A cabinet with four compartments has a corner member between its lower and upper decks, whose facing surfaces are 628 mm apart; both decks are 3 mm sheet with a 5.5 mm hole on the member's axis. At the two rear corners a 1.5 mm back panel also lies against it, fastened with M4 screws 95 and 280 mm above and below mid-height, and this panel has to come off again. Each member bears about 40 N of roof, screen and door drives, indoors; one part should serve all four corners, 800 a year.

At 40 N on about 190 mm² the stress is near 0.2 MPa, so fastening decides the section, not strength.

I take stock 20 × 20 mm aluminium profile with a 6 mm slot in each face. The back panel's M4 screws go into bought slot nuts at any height, so the four fixing heights need no drilling. Nuts with a sprung ball stay where they are pushed, but they have to be slid in before the upper deck closes the slot.

The profile's 4.2 mm core hole is already the right size for an M5 thread. Only the ends are tapped, 16 mm deep, for screws through the decks.

That leaves two operations: saw to 628 mm and tap. The saw cuts must be square, because this length sets the distance between the decks. As the section is the same on all four sides, the part fits every corner and either way up.

The model, in FreeCAD:

```python
"""Upright."""

import FreeCAD as App
import Part
from FreeCAD import Vector

DECK_RISE = 314
UPRIGHT = 20
TAP_DRILL = {3: 2.5, 4: 3.3, 5: 4.2, 6: 5, 8: 6.8}
T_SLOT = ((10, 3.1), (8.2, 3.1), (8.2, 5.5), (6.9, 5.5), (4, 2.6))            # half of a slot 6 of the 20 x 20 profile
UPRIGHT_L, UPRIGHT_THREAD = 2 * DECK_RISE, 16


def upright_section():
    quarter = [*[(x, -y) for x, y in T_SLOT], *T_SLOT[::-1], (UPRIGHT / 2, UPRIGHT / 2)]
    return [App.Rotation(Vector(0, 0, 1), 90 * k).multVec(Vector(*p, 0)) for k in range(4) for p in quarter]


def make_upright():
    points = upright_section()
    section = Part.Face(Part.makePolygon(points + points[:1]))
    upright = section.extrude(Vector(0, 0, UPRIGHT_L))
    upright = upright.cut(Part.makeCylinder(TAP_DRILL[5] / 2, UPRIGHT_L))
    for z in (0, UPRIGHT_L - UPRIGHT_THREAD):
        upright = upright.cut(Part.makeCylinder(2.5, UPRIGHT_THREAD, Vector(0, 0, z)))
    return upright


result = make_upright()
Part.show(result)
```
